- Job: front cross member of a 160 kg tracked mower, and its bumper.
- Datum: the frame's front plane, the lower edge of its side plates, the centreline.
- Side plates: inner faces at ±302 mm, 70 mm high, starting at the front plane.
- Guard foot, 3 mm thick, lies on top at 70 mm height. It has 6.6 mm holes 30 mm back at ±80 mm.
- Two lamp brackets stand on that foot, 30 mm back at ±213 mm, each with a captive M8 thread facing down.
- A braking resistor mounts on the rear, 35 mm up, with 6.6 mm holes at -135 and +65 mm. It gives off 1 kW for 30 s and needs a heat sink.
- The engine passes 99 mm behind the front plane; the resistor stands 30 mm deep.
- Load: both tracks pushing against a post, 1,900 N at mid-span.
- The machine is tail-heavy uphill, so weight here is welcome.
- Mud and rain. 500 a year.

A closed tube sawn to 604 mm fills the space between the plates and needs only drilling and tapping. I take S235, 70 mm high and 50 mm deep, with a 6 mm wall.

Strength doesn't set that wall: 1,900 N at mid-span gives 1,900 × 604 / 4 / 17,400 mm³, about 16 MPa. Three other things do:

- The tube weighs about 5.9 kg, right at the nose.
- It soaks up the resistor's 30 kJ with an average rise of some 11 K.
- It holds six turns of an M6 thread, so guard and resistor screw straight into the wall.

The lamps' threads face down, so their bolts come from below. The roof has 9 mm holes, and the floor has 20 mm holes under them that let the bolt head and a socket through. With the resistor on, the rear reaches 80 mm, which leaves 19 mm to the engine.

The part in build123d (millimetres):

```python
"""Front rail. Guard and brake chopper screw into the tube's wall; the lamps' bolts are driven through its floor.

x points rearward, y to the machine's right, z up. The frame's front plane is x = -402, the side plates' lower edge z = 261, the centreline y = 0.
"""

from build123d import *

SIDES = (-1, 1)  # left, right
PLATE = 4
CLEAR = {3: 3.4, 4: 4.5, 5: 5.5, 6: 6.6, 8: 9, 10: 11}  # clearance holes by thread
FRONT = -402
FRAME_Y = 306
RAIL_TOP, RAIL_BOTTOM = 331, 261
INNER_Y = FRAME_Y - PLATE
RAIL_W, RAIL_WALL, RAIL_R, SOCKET_WAY = 50, 6, 8, 20  # the front tube is also the bumper
RAIL_H, RAIL_MIDDLE = RAIL_TOP - RAIL_BOTTOM, (FRONT + RAIL_W / 2, (RAIL_TOP + RAIL_BOTTOM) / 2)
RAIL_BOLT_X = -372
GRILLE_BOLT_Y = 80
LAMP_Y = 213
CHOPPER_Y = -35
CHOPPER_SPAN = 200
CHOPPER_BOLTS = [(FRONT + RAIL_W, CHOPPER_Y + s * CHOPPER_SPAN / 2, RAIL_MIDDLE[1]) for s in SIDES]
CUT = Mode.SUBTRACT


def side(y=0):
    """The plane of a side view at y: sketched in x and z, its normal toward -y."""
    return Plane.XZ.offset(-y)


def at(point, axis, x_dir=None):
    """The place of a round part whose z axis points along axis."""
    return Location(Plane(point, x_dir=x_dir, z_dir=axis))


def rods(points, axis, diameter, length, mode=Mode.ADD):
    """Cylinders that start at points and run along axis."""
    with Locations(*[at(p, axis) for p in points]):
        Cylinder(diameter / 2, length, align=(Align.CENTER, Align.CENTER, Align.MIN), mode=mode)


def holes(points, axis, diameter, depth):
    rods(points, axis, diameter, depth, CUT)


Z = (0, 0, 1)
DOWN, FORWARD = (0, 0, -1), (-1, 0, 0)

with BuildPart() as part:
    with BuildSketch(side()):
        with Locations(RAIL_MIDDLE):
            RectangleRounded(RAIL_W, RAIL_H, RAIL_R)
            RectangleRounded(RAIL_W - 2 * RAIL_WALL, RAIL_H - 2 * RAIL_WALL, RAIL_R - RAIL_WALL, mode=CUT)
    extrude(amount=INNER_Y, both=True)
    holes([(RAIL_BOLT_X, s * GRILLE_BOLT_Y, RAIL_TOP) for s in SIDES], DOWN, 6, RAIL_WALL)
    holes([(RAIL_BOLT_X, s * LAMP_Y, RAIL_TOP) for s in SIDES], DOWN, CLEAR[8], RAIL_WALL)
    holes([(RAIL_BOLT_X, s * LAMP_Y, RAIL_BOTTOM) for s in SIDES], Z, SOCKET_WAY, RAIL_WALL)
    holes(CHOPPER_BOLTS, FORWARD, 6, RAIL_WALL)

result = part.part
```
